- Closes the service hatch in the elbow of a robot arm. Behind it lie eight cable plugs.
- Datum: the centre of the hatch.
- Opening: 94 mm wide and 96 mm high.
- Flat milled face round it: 108 mm wide and 128 mm high, with rounded corners.
- Six M4 threads, 10 mm deep, at −42, 0 and +42 mm across, in rows 56 mm above and below the centre.
- A 2 mm rubber gasket lies between.
- Must keep out dust and splashed coolant (IP54), and take a knock from a tool or a hand.
- A fitter opens it with a hex key during repairs.
- Needed: 1,000 a year.

Nothing here needs a third dimension, so the cover is a flat blank, laser-cut from 4.76 mm S355 and painted. At 1,000 a year it needs no tool of its own.

The gasket sets the thickness. Along the upper and lower edges the screws stand 42 mm apart, but down the sides nothing holds the plate for 112 mm. It must press the rubber there by its own stiffness, which thin sheet with no folded rim would do poorly.

At 104 × 126 mm it stays inside the milled face, so no edge overhangs to catch a sleeve. The 9 mm corners follow the housing's rounding. Six 4.5 mm holes clear the M4 screws.

The plate weighs 104 × 126 × 4.76 × 7.85 / 1,000,000 = 0.49 kg. Aluminium would save about 0.3 kg at the elbow. I accept the steel for its price and its resistance to knocks.

CAD program (FreeCAD, mm):

```python
"""Elbow cover."""

import FreeCAD as App
import Part
from FreeCAD import Vector

PLATE = 4.76
CLEARANCE = {3: 3.4, 4: 4.5, 5: 5.5, 6: 6.6, 8: 9, 10: 11}
HATCH = (108, 128)
HATCH_HOLES = [(y, z) for y in (-42, 0, 42) for z in (-56, 56)]

width, height = HATCH[0] - 4, HATCH[1] - 2
piece = Part.makeBox(width, height, PLATE, Vector(-width / 2, -height / 2, 0))
piece = piece.makeFillet(9, [e for e in piece.Edges if e.BoundBox.ZLength > PLATE / 2])

holes = [Part.makeCylinder(CLEARANCE[4] / 2, PLATE + 2, Vector(x, y, -1)) for x, y in HATCH_HOLES]

result = piece.cut(holes)
Part.show(result)
```
